A removable wing with a flat underside rests on this part, which protects the foam hull below. All x positions run aft from the wing's leading edge, on the centreline. The wing's 3 mm keel passes down through the part in two places: a lug from x = 8.5 to 12, and a hook from x = 93 aft. The lug delivers 2.3 N of forward propeller thrust, and the wing presses down with about 5 N in a hard landing. An electronics tray, 66 mm long and 24 mm deep with its plugs, must lift out between them, centred at x = 51. A latch servo 12.2 mm wide rises at the front, from 1 mm ahead of the leading edge. Two 2.2 mm screws stand 1 mm ahead of that edge, 15 mm off centre. The hull's seat ends 5.1 mm ahead of it. Yearly need: 2,000.

The lug sets the material. Over a 3 mm keel and a 1.5 mm sheet, 2.3 N gives 2.3 / 4.5 = 0.5 MPa, which would dent soft foam but is nothing to ABS. The plate is therefore 1.5 mm ABS, die-cut flat from sheet. It must not be laser-cut: ABS melts at the edges and gives off hydrogen cyanide.

It is 113 mm long and 40 mm wide, narrowing to 28 mm at the rear. The opening is 68 x 28 mm, which passes the tray with 1 mm at each end and 2 mm at each side. Rails 6 mm wide remain beside it to carry the wing.

Both keel slots are 3.6 mm wide, so the keel has 0.3 mm of play on each side. The rear slot is open aft, because the hook swings in as the wing tilts. The lug's slot is closed, and 8 mm of sheet ahead of it takes the thrust. A front notch 12.8 mm wide clears the servo, and 2.4 mm holes let the screws pull the plate down.

The model, in build123d:

```python
"""Saddle plate.

x runs forward here, with the wing's leading edge at x = 513; z runs up from the plate's underside.
"""

from build123d import *

SADDLE_THICK, SADDLE_REAR, SADDLE_FRONT, SADDLE_WIDTH, SADDLE_REAR_WIDTH = 1.5, 405, 518, 40, 28
SADDLE_SCREW_X = 514
SADDLE_SCREW_Y = 15
LATCH_NOTCH_X = 511
SEAT_OPENING, SADDLE_SHOULDER, SLOT_PLAY = (428, 496, 14), 422, 0.3  # for the equipment tray: from x, to x, half width
KEEL_THICK = 3
KEEL_LUG = (501, 504.5)
KEEL_HEEL = 420
SCREW_CLEAR = 2.4
SERVO_CASE = (22.8, 12.2, 22.7)


def outline(corners, radius=0):
    with BuildSketch() as sketch:
        area = sum(a[0] * b[1] - b[0] * a[1] for a, b in zip(corners, [*corners[1:], corners[0]]))
        Polygon(*(corners if area > 0 else corners[::-1]), align=None)
        if radius:
            fillet(sketch.vertices(), radius)
    return sketch.face()


def oblong(at, size, radius=0, angle=0):
    return Pos(*at) * Rot(0, 0, angle) * outline([(-size[0] / 2, -size[1] / 2), (size[0] / 2, -size[1] / 2), (size[0] / 2, size[1] / 2), (-size[0] / 2, size[1] / 2)], radius)


def between(x0, x1, z0, z1, radius=0):
    return oblong(((x0 + x1) / 2, (z0 + z1) / 2), (x1 - x0, z1 - z0), radius)


slot, notch = KEEL_THICK / 2 + SLOT_PLAY, SERVO_CASE[1] / 2 + SLOT_PLAY
half = [(KEEL_HEEL + SLOT_PLAY, slot), (SADDLE_REAR, slot), (SADDLE_REAR, SADDLE_REAR_WIDTH / 2), (SADDLE_SHOULDER, SADDLE_WIDTH / 2),
        (SADDLE_FRONT, SADDLE_WIDTH / 2), (SADDLE_FRONT, notch), (LATCH_NOTCH_X + 2, notch)]
with BuildPart() as plate:
    with BuildSketch() as plan:
        add(outline([*half, *((x, -y) for x, y in half[::-1])]))
        fillet(plan.vertices().filter_by(lambda v: abs(v.Y) > notch + 1), 4)
        add(between(*SEAT_OPENING[:2], -SEAT_OPENING[2], SEAT_OPENING[2], 2), mode=Mode.SUBTRACT)
        add(between(KEEL_LUG[0] - SLOT_PLAY, KEEL_LUG[1] + SLOT_PLAY, -slot, slot), mode=Mode.SUBTRACT)
        with Locations((SADDLE_SCREW_X, SADDLE_SCREW_Y), (SADDLE_SCREW_X, -SADDLE_SCREW_Y)):
            Circle(SCREW_CLEAR / 2, mode=Mode.SUBTRACT)
    extrude(amount=SADDLE_THICK)

result = plate.part
```
